Some pilots carry a light action camera on the roof of their quadcopter, and this is its mount. The camera's cradle has a 3 mm finger and an M3 pivot lying across the aircraft. Four M2 screws that also hold the roof plate stand at x = ±12.75, in rows at y = 0 and 25.9 aft of the front pair. Each has a shoulder 3.5 mm across and 1 mm high that bears on the roof, under a 5.5 mm head, and the frame must stay tight whether the mount is fitted or not. A cable opening in the roof, 11 mm wide from y = 21.5 to 27.5, stays clear. The front propellers sweep to 18.7 mm from the centre line, and the battery begins at y = 40. Crashes knock the camera sideways. Quantity: 1,000 a year.

The frame's screws can't clamp through something soft, and a mount that gets knocked should be soft. The shoulders settle this: they press on the roof, and the mount is held only by the heads. I mould it in TPU with ears 1.2 mm thick, so the heads squeeze them by 0.2 mm over the 1 mm shoulders.

Between the screw rows the base thickens to 2 mm. It carries two fingers, each 3 mm thick and 3.4 mm apart, for the cradle's single finger. Each finger spreads to 11 mm at its foot. The pivot hole is 3.4 mm, 6.4 mm above the roof, and a slide in the mould forms it.

The outline stays within 16 mm of the centre line, clear of the propellers, and its rear edge is notched round the cable opening.

The model, in CadQuery:

```python
"""Camera base. z = 0 is the roof's upper face and +y points aft; the front pair of screws, the brief's y = 0, lies at y = -46.5 here."""

import cadquery as cq

SHOULDER_D = 3.5
SHOULDER_H = 1
POST_X, POST_Y = 12.75, 20.6
CAGE_TOP_Y = -46.5
OUTLINE_R = 1.5
SQUEEZE = 0.1  # the ears are thicker by twice this than the shoulders are high
BASE_T, BASE_SEAT, BASE_EAR = 2, SHOULDER_H + 2 * SQUEEZE, 3
BASE = [(6, -43.5), (8.6, -49.7), (16, -49.7), (16, -44.5), (11, -40), (11, -29), (16, -24.5), (16, -17.4), (9.3, -17.4), (6.5, -27.5)]
FINGER_T, FINGER_GAP, FINGER_R, FINGER_Y, FINGER_Z, FINGER_FOOT = 3, 3.4, 3.8, -35, 6.4, 11
PIVOT_D = 3.4  # M3 pivot of a light action camera's cradle


def both_sides(half):
    """A symmetric polygon from its left half."""
    return half + [(-x, y) for x, y in reversed(half) if x]


def pairs(*points):
    return [(side * x, y) for x, y in points for side in (1, -1)]


FRONT_POSTS = pairs((POST_X, -POST_Y))
CAGE_TOPS = pairs((POST_X, CAGE_TOP_Y))


def rounded(points, radius, thickness):
    """A polygonal plate with rounded corners."""
    return cq.Workplane("XY").polyline(points).close().extrude(thickness).edges("|Z").fillet(radius)


# the middle is thicker than the ears
middle_front = CAGE_TOP_Y + BASE_EAR
middle_rear = -POST_Y - BASE_EAR
middle = rounded(both_sides(BASE), OUTLINE_R, BASE_T).intersect(
    cq.Workplane("XY", origin=(0, middle_front, 0))
    .box(40, middle_rear - middle_front, BASE_T, centered=(True, False, False))
)

finger = (
    cq.Workplane("YZ")
    .workplane(offset=FINGER_GAP / 2)
    .moveTo(FINGER_Y - FINGER_FOOT / 2, BASE_T)
    .lineTo(FINGER_Y + FINGER_FOOT / 2, BASE_T)
    .lineTo(FINGER_Y + FINGER_R, FINGER_Z)
    .threePointArc((FINGER_Y, FINGER_Z + FINGER_R), (FINGER_Y - FINGER_R, FINGER_Z))
    .close()
    .moveTo(FINGER_Y, FINGER_Z)
    .circle(PIVOT_D / 2)
    .extrude(FINGER_T)
)

screw_holes = (
    cq.Workplane("XY")
    .workplane(offset=-1)
    .pushPoints(CAGE_TOPS + FRONT_POSTS)
    .circle(SHOULDER_D / 2)
    .extrude(BASE_T + 2)
)

base = (
    rounded(both_sides(BASE), OUTLINE_R, BASE_SEAT)
    .union(middle)
    .union(finger)
    .union(finger.mirror("YZ"))
    .cut(screw_holes)
)

result = base
```
